Cables cross a welding arm's elbow, and the thick power bundle has to be held off to the rear of the joint. Work from the elbow axis on the hub cover's outer face, x along the upper arm away from the shoulder and y rearward. Two M6 nuts sit in the cover at x = -24 and 10 mm, y = 0; their screws also hold two smaller cable clips on top of this part. Four M4 button heads, 7.6 mm across, stand on the cover on a 101 mm circle at 45° to x. The bundle's clip needs an M6 thread at (-56, 128). Allow 100 N of cable pull square to the cover. It is exposed to spatter and rain, and we fit 50 a year.

All the points lie in one plane, so a flat laser-cut plate does the job without bends. S355 at 6 mm is thick enough to carry the clip's M6 thread directly, with no nut to lose behind it.

The foot wraps the two cover nuts with radii of 15 and 11 mm and shares their screws, so the stay needs no fixings of its own and can't turn. An arm runs from the first nut to the bundle, 132 mm away, and tapers from 30 to 22 mm wide.

On the way it crosses one of the cover's M4 heads. A 9 mm hole lets that head through, so the plate lies flat. This is the weakest section: 100 N × 94 mm = 9.4 N m on about 18.7 mm of remaining width, or 84 MPa. That is far below yield and leaves room for fatigue as the cables swing.

CAD program (build123d, mm):

```python
"""Loom stay."""

import math
from collections import namedtuple
from build123d import *

def circle(count, across, first=0, about=(0, 0)):
    """Points on a bolt circle: evenly spaced, or at the angles listed."""
    angles = [first + 360 * k / count for k in range(count)] if isinstance(count, int) else count
    return [(about[0] + across / 2 * math.cos(math.radians(a)), about[1] + across / 2 * math.sin(math.radians(a))) for a in angles]


UPPER_ARM = 840
CLEAR = {3: 3.4, 4: 4.5, 5: 5.5, 6: 6.6, 8: 9, 10: 11, 12: 13.5, 16: 18}
Reducer = namedtuple("Reducer", "flange thick pilot back front output face bolts screw out_bolts out_screw sleeve dowels cranks", defaults=[()])
ELBOW_RV = Reducer(136, 16, 110, 25, 27, 94, 34, circle(12, 122, 15), 5, circle(12, 72), 8, 28, circle(1, 50, 15))
Hub = namedtuple("Hub", "x reducer inner web outer boss pocket cover screws")
ELBOW_HUB = Hub(UPPER_ARM, ELBOW_RV, 100, 124, 170, 122, 90, 112, circle(4, 101, 45))
HUB_CLIPS, STAY_TIP, STAY_T = [(-24, 0), (10, 0)], (-56, 128), 6
CUT = Mode.SUBTRACT
AXES = {"X": Vector(1, 0, 0), "Y": Vector(0, 1, 0), "Z": Vector(0, 0, 1)}
PLANES = {"X": Plane.YZ, "Y": Plane.XZ, "Z": Plane.XY}
ORIGIN = [(0, 0)]


def station(axis, level, point=(0, 0), way=1):
    """A frame on that level whose z points along the axis, or against it."""
    u, v = point
    origin = {"X": (level, u, v), "Y": (u, level, v), "Z": (u, v, level)}[axis]
    return Plane(origin, x_dir=AXES["Y" if axis == "X" else "X"], z_dir=AXES[axis] * way).location


def tangents(wheels):
    """For circles (centre, radius) in anticlockwise order: the angle of the outward normal on each straight between two."""
    pairs = zip(wheels, wheels[1:] + wheels[:1])
    return [math.degrees(math.atan2(q[1] - p[1], q[0] - p[0]) - math.acos((r - s) / math.dist(p, q))) for (p, r), (q, s) in pairs]


def wrapped(wheels):
    """The outline of a band drawn tight round circles."""
    normals = tangents(wheels)
    arcs = [circle([a, a + (b - a) % 360 / 2, b], 2 * r, about=c) for (c, r), a, b in zip(wheels, normals[-1:] + normals, normals)]
    with BuildSketch(mode=Mode.PRIVATE) as sketch:
        with BuildLine():
            for arc, following in zip(arcs, arcs[1:] + arcs[:1]):
                ThreePointArc(*arc)
                Line(arc[2], following[0])
        make_face()
    return sketch.sketch


def prism(sketch, a, b, axis="Z", mode=Mode.ADD, taper=0):
    return extrude(Pos(AXES[axis] * a) * (PLANES[axis] * sketch), abs(b - a), dir=AXES[axis] * math.copysign(1, b - a), taper=taper, mode=mode)


def rod(across, a, b, at=ORIGIN, axis="Z", mode=Mode.ADD, on=Location()):
    with Locations(*[on * station(axis, (a + b) / 2, p) for p in at]):
        Cylinder(across / 2, abs(b - a), mode=mode)


def drill(across, a, b, at=ORIGIN, axis="Z", on=Location()):
    rod(across, a, b, at, axis, CUT, on)


with BuildPart() as stay:
    prism(wrapped([(at, 11) for at in HUB_CLIPS]) + wrapped([(HUB_CLIPS[0], 15), (STAY_TIP, 11)]), 0, STAY_T)
    drill(CLEAR[6], 0, STAY_T, HUB_CLIPS)
    drill(CLEAR[8], 0, STAY_T, ELBOW_HUB.screws[1:2])  # clears a cover screw
    drill(6, 0, STAY_T, [STAY_TIP])

result = stay.part
```
